The iron's vertical slide is driven by a ball screw. Your part ties the screw's nut to the slide, inside a crowded trough.

Everything from the screw's axis, at the underside of the nut's flange: x right, y back, z up. The nut's body is 23.96 mm across and reaches down to z = -22. Its flange, 40 x 28 mm, has 3.4 mm holes at x = ±13.9, y = ±8. The slide's rear face is at y = -15, with M5 clearance holes at x = ±20.5, z = -11, screwed from the front. Guide blocks travel alongside with their inner faces at x = ±26.5, from y = -15 to -5. Behind them the trough's sides are at x = ±32 and its floor at y = 15. At each end of the stroke the bracket must land on a 10 mm buffer standing at x = 25.5, y = 4. A stalled motor pushes with 500 N. Volume is 300 a year.

Between guide blocks and trough there is room for a T-shaped plan, and the buffers need it. The bracket is 52 mm wide where the blocks run, 0.5 mm clear of each but 0.3 mm at their rear edges, where the 6 mm corner radius begins, and widens at 45 degrees to 62 mm behind them. That wider part is what meets the buffers, next to the nut's flange. To the trough's sides and floor 1 mm remains.

It is milled from a 6061-T6 block, 22 mm high, like the nut's body, with a 24 mm bore to centre the nut. Four M3 threads in the top take the flange, and two M5 threads in the front face take the slide's screws.

At 500 N the load acts 15 mm from the slide. The 7,500 N mm tips the bracket over its edge, 11 mm from the screws: 340 N for each M5, which is light work. About 6.6 mm of metal stays between these threads and the bore.

The model, in CadQuery:

```python
"""Nut bracket. Drawn from its underside: z = 22 here is the brief's z = 0, under the nut's flange."""

from math import cos, radians, sin
import cadquery as cq


def grid(us, vs):
    return [(u, v) for u in us for v in vs]


def both(v):
    return (-v, v)


def corners(u, v):
    return grid(both(u), both(v))


def leaning(radius, angle):
    """A point at that distance from the screw's axis, turned from +y toward +x."""
    return (radius * sin(radians(angle)), radius * cos(radians(angle)))


PITCH = {3: 0.5, 4: 0.7, 5: 0.8, 6: 1, 8: 1.25}
BLOCK_TOP = 38
SCREW_UP = 23
NUT_H = 22
NUT_SCREW_X = 20.5
NUT_SCREWS = corners(*leaning(16, 60))


def top(z):
    return cq.Workplane("XY", origin=(0, 0, z))


def front(y):
    return cq.Workplane("XZ", origin=(0, y, 0))


def seats(places, d):
    """Bores that fit something, with a lead-in."""
    return places.cskHole(d, d + 0.8, 90)


def tapped(places, m, depth):
    """Blind threads, drilled three pitches deeper."""
    return places.cboreHole(m - PITCH[m], m, depth, depth + 3 * PITCH[m])


def mirrored(half):
    return half + [(-x, y) for x, y in reversed(half)]


def between_blocks(nose, heel, height):
    """Fills the Z bed's trough, and narrows where the guide blocks pass."""
    return (
        cq.Workplane("XY")
        .polyline(mirrored([(26, nose), (26, -4), (31, 1), (31, heel)]))
        .close()
        .extrude(height)
        .edges("|Z")
        .edges(">>Y[1]")
        .fillet(6)
    )


p = between_blocks(SCREW_UP - BLOCK_TOP, 14, NUT_H)
p = seats(p.copyWorkplane(top(NUT_H)).pushPoints([(0, 0)]), 24)
p = tapped(p.copyWorkplane(top(NUT_H)).pushPoints(NUT_SCREWS), 3, 8)
p = tapped(
    p.copyWorkplane(front(SCREW_UP - BLOCK_TOP)).pushPoints(grid(both(NUT_SCREW_X), [NUT_H / 2])),
    5,
    10,
)

result = p
```
